A metal clamping bar, 117 mm long and 13 mm high at its ends, lies in an opening of 118 x 14 mm in the foam of an exoskeleton's shoulder harness, 3.2 mm under the foam's face, and this part keeps the wearer's back from feeling it. With the bar's middle as datum, the foam's face is flat below and starts to curve forward 7 mm above, at a radius of 71 mm; it is at least 90 mm wide to either side, and has two screw holes of 10 mm, 45 mm to either side and 25 mm below. The bar's screws must stay accessible, because the harness comes off for washing, the part is worn against a sweaty shirt for five hours at a time, and 300 are needed a year.

An insert that only filled the opening would leave its edges to be felt, so the pad is one unbroken piece laid over it. Spacer foam lets sweat dry and follows the start of the curve without being shaped.

It is 144 mm wide and 48 mm high. That overlaps the opening by 13 mm at each end and 17 mm above and below, or 13 mm at the two screw holes, enough land for self-adhesive hook and loop. The pad then peels off when the bar's screws have to be reached.

At 6 mm thick it puts 9.2 mm of depth between the metal and the back. The corners are rounded at 8 mm so that a shirt doesn't lift them.

A plain outline like this is stamped out with a cheap steel-rule die.

The part in OpenSCAD (millimetres):

```openscad
// Back pad, from the exoskeleton's origin: x forward, y to the left, z up; the exoskeleton itself has y forward and x to the right. The bar's middle is at y = 0, z = 785, and the foam's flat face at x = -102.85. The yoke is the shoulder harness.

$fn = 96;
eps = 0.01;

HEIGHT = 872;
FRAME_Y = -114; // front of the struts
BACK_Z = 635; // the ledge that the battery stands on
SHEET = 1.9; // the chassis
FILM = 0.25; // the film that closes its windows
ANCHOR_AT = [52, 175];
ANCHOR_SCREW = 25;
FOAM = 8;
CLOTH = 1;
BODY_Y = FRAME_Y + SHEET + FILM; // the yoke lies on the chassis
YOKE_R = 80;
BACK_PAD = [72, 24, 6]; // unbroken foam over the yoke bar, held by hook and loop: half width, half height, thickness

width = BACK_PAD[0];
height = BACK_PAD[1];
thickness = BACK_PAD[2];
radius = 8; // the pad's corners

centre = [BODY_Y + YOKE_R, HEIGHT - YOKE_R]; // of the bend, x and z
r = YOKE_R - CLOTH - FOAM - thickness;
foot = BACK_Z + ANCHOR_AT[1] - ANCHOR_SCREW - height;
angle = (foot + 2 * height - centre[1] - 10) / r * 180 / PI;
end = centre + polar(r, 180 - angle) + polar(10, 90 - angle);
steps = 12;

function polar(radius, angle) = radius * [cos(angle), sin(angle)];

// The pad's section, x forward and y up: straight, bent forward, straight again.
module section() {
    polygon(concat(
        [[centre[0] - r, foot]],
        [for (k = [0 : steps]) centre + polar(r, 180 - angle * k / steps)],
        [end, end + polar(thickness, 180 - angle)],
        [for (k = [steps : -1 : 0]) centre + polar(r + thickness, 180 - angle * k / steps)],
        [[centre[0] - r - thickness, foot]]
    ));
}

// What rounds off both corners of an end that faces up at z = 0, with the pad's front at x = 0.
module corners() {
    for (side = [0, 1])
        mirror([0, side, 0])
            translate([-thickness - eps, 0, 0])
                rotate([90, 0, 90])
                    linear_extrude(thickness + 2 * eps)
                        translate([width - radius, -radius])
                            difference() {
                                square(radius + eps);
                                circle(radius);
                            }
}

// It lies on the yoke's foam and follows it into the bend.
difference() {
    rotate([90, 0, 0])
        linear_extrude(2 * width, center = true)
            section();
    translate([centre[0] - r, 0, foot])
        mirror([0, 0, 1])
            corners();
    translate([end[0], 0, end[1]])
        rotate([0, angle, 0])
            corners();
}
```
